This is the moving part of a small hand valve for a toy's air claw. Centred, it shuts the supply and both work ports. Thrown 20° either way, it joins one work port to the supply and the other to its exhaust.

Let z be the turning axis, the lever point along +x and z = 0 be the lever's middle. A 2 mm sheet of greased rubber, 50 Shore A, lies with its near face at z = 2. It has 2 mm holes on a 7.5 mm radius: supply at 0°, work at ±40°, exhaust at ±80°. From the other side comes a fixed 10 mm pivot that ends at z = −0.3. Inside it a spring, 7.4 mm across, presses the rotor toward the sheet with 50 N at z = 0.4.

The housing leaves a 10.2 mm radius round the axis. Its front wall, at x = 11 to 12.5, has a slot 15.5 mm wide for the lever. One finger should move the lever, and it should stay put. Air: 2.5 bar, 4.5 peak.

A narrow raised land presses on the rubber, so that the spring's force is concentrated where it seals. The land is an arc of 124°, 3.2 mm wide, on the ports' radius. Two channels in it, 1.6 mm wide and 1.5 mm deep, sit over the work ports.

Centred, 1.3 mm of land separates each channel from the supply hole. Thrown, a channel lies midway between two ports and reaches just past the centre of each. A short heel opposite the land keeps the rotor level. The land gets about 29 N on 39 mm², or 0.75 MPa: plenty at 2.5 bar. At 4.5 bar the air in a channel and its two ports, on 12 mm², lifts with 5 N. That leaves 24 N, or 0.6 MPa against the air's 0.45. The lift comes on one side and tips the rotor slightly, which takes about 0.1 MPa more off there, so 0.5 MPa is left and the land seals at the peak too. A land 4.2 mm wide, with 62 mm², would keep only 0.4 MPa and leak; one of 3.6 mm would keep 0.5, but 0.4 on the lifted side. At 3.2 mm the land still laps each port's hole by 0.6 mm.

The rotor is moulded in acetal, which slides on greased rubber. A 10.2 mm bore runs on the pivot, and the spring bears directly on the rotor. The lever is 6 mm thick and reaches 45 mm, so friction asks about 50 × 0.25 × 8 / 45 = 2 N of the finger and also holds the setting. Its end is ribbed and cored out.

The part in FreeCAD (millimetres):

```python
"""Valve rotor. Centred, each channel covers one working port alone; thrown, it joins that port to the supply or to an exhaust.
It floats on its spring, which presses the land on the seal with 0.75 MPa, whatever the sheet's thickness or age; the heel keeps it level."""

import math

import FreeCAD as App
import Part
from FreeCAD import Vector

PLAY = 0.2
VALVE_X = (-11.9, 12.5)
VALVE_ROOF = 4
VALVE_SEAL_T = 2
VALVE_SQUEEZE = 0.3
PORT_R = 7.5
PORT_STEP = 40
CHANNEL_ARC = 32
CHANNEL_WIDTH = 1.6
ROTOR_R = 10
ROTOR_PIN = 10
LAND_ARC, LAND_WIDTH, HEEL_R, HEEL_ARC, HEEL_WIDTH = 124, 3.2, 8.4, 50, 2.6  # what the rotor presses on the seal; a wider land leaks at 4.5 bar
VALVE_SPRING_Z = (-7.6, 0.4)
VALVE_LEVER_D, VALVE_LEVER = 6, 45


def turned(*points):
    """A half section (radius, height) revolved about z."""
    section = Part.makePolygon([Vector(x, 0, z) for x, z in points + points[:1]])
    return Part.Face(section).revolve(Vector(0, 0, 0), Vector(0, 0, 1), 360)


def polar(radius, angle, z=0):
    a = math.radians(angle)
    return Vector(radius * math.cos(a), radius * math.sin(a), z)


def arc_slot(radius, middle, arc, width, z, height):
    """A round-ended slot along an arc about z, extruded up from z."""
    start, end, w = middle - arc / 2, middle + arc / 2, width / 2
    outer, inner = radius + w, radius - w
    edges = [
        Part.Arc(polar(outer, start, z), polar(outer, middle, z), polar(outer, end, z)),
        Part.Arc(polar(outer, end, z), polar(radius, end, z) + polar(w, end + 90), polar(inner, end, z)),
        Part.Arc(polar(inner, end, z), polar(inner, middle, z), polar(inner, start, z)),
        Part.Arc(polar(inner, start, z), polar(radius, start, z) + polar(w, start - 90), polar(outer, start, z)),
    ]
    return Part.Face(Part.Wire([e.toShape() for e in edges])).extrude(Vector(0, 0, height))


ROTOR_FACE = VALVE_ROOF - VALVE_SEAL_T + VALVE_SQUEEZE
LEVER_CORE = VALVE_X[1] + 1.5

r, low, relief, hub = VALVE_LEVER_D / 2, -3.2, ROTOR_FACE - 0.7, (ROTOR_PIN + PLAY) / 2
knob = [p for x in (31, 34, 37) for p in ((r + 0.4, x), (r + 1.2, x + 0.6), (r + 1.2, x + 1.8), (r + 0.4, x + 2.4))]

# the lever's end is cored out
lever = turned((0, ROTOR_R - 2), (r, ROTOR_R - 2), (r, 30), *knob, (r + 1.2, 40.5), (r + 1.2, VALVE_LEVER - 1), (r + 0.2, VALVE_LEVER),
               (1.65, VALVE_LEVER), (1.35, LEVER_CORE), (0, LEVER_CORE))
lever = lever.rotated(Vector(0, 0, 0), Vector(0, 1, 0), 90)
lever = lever.cut(turned((0, relief), (VALVE_X[1], relief), (LEVER_CORE, r + 0.3), (0, r + 0.3)))  # clears the seal

body = turned((0, relief), (ROTOR_R - 0.05, relief), (ROTOR_R, 0), (ROTOR_R - 0.1, low), (ROTOR_R - 1.8, low), (ROTOR_R - 1.9, -0.8), (hub + 1.4, -0.8), (hub + 1.3, low),
              (hub + 0.35, low), (hub + 0.05, low + 0.3), (hub, VALVE_SPRING_Z[1]), (0, VALVE_SPRING_Z[1]))
land = arc_slot(PORT_R, 0, LAND_ARC, LAND_WIDTH, relief, ROTOR_FACE - relief)
heel = arc_slot(HEEL_R, 180, HEEL_ARC, HEEL_WIDTH, relief, ROTOR_FACE - relief)
rotor = body.fuse(lever).removeSplitter().multiFuse([land, heel]).removeSplitter()

for side in (1, -1):
    rotor = rotor.cut(arc_slot(PORT_R, side * PORT_STEP, CHANNEL_ARC, CHANNEL_WIDTH, ROTOR_FACE - 1.5, 1.5))

result = rotor.removeSplitter()
Part.show(result)
```
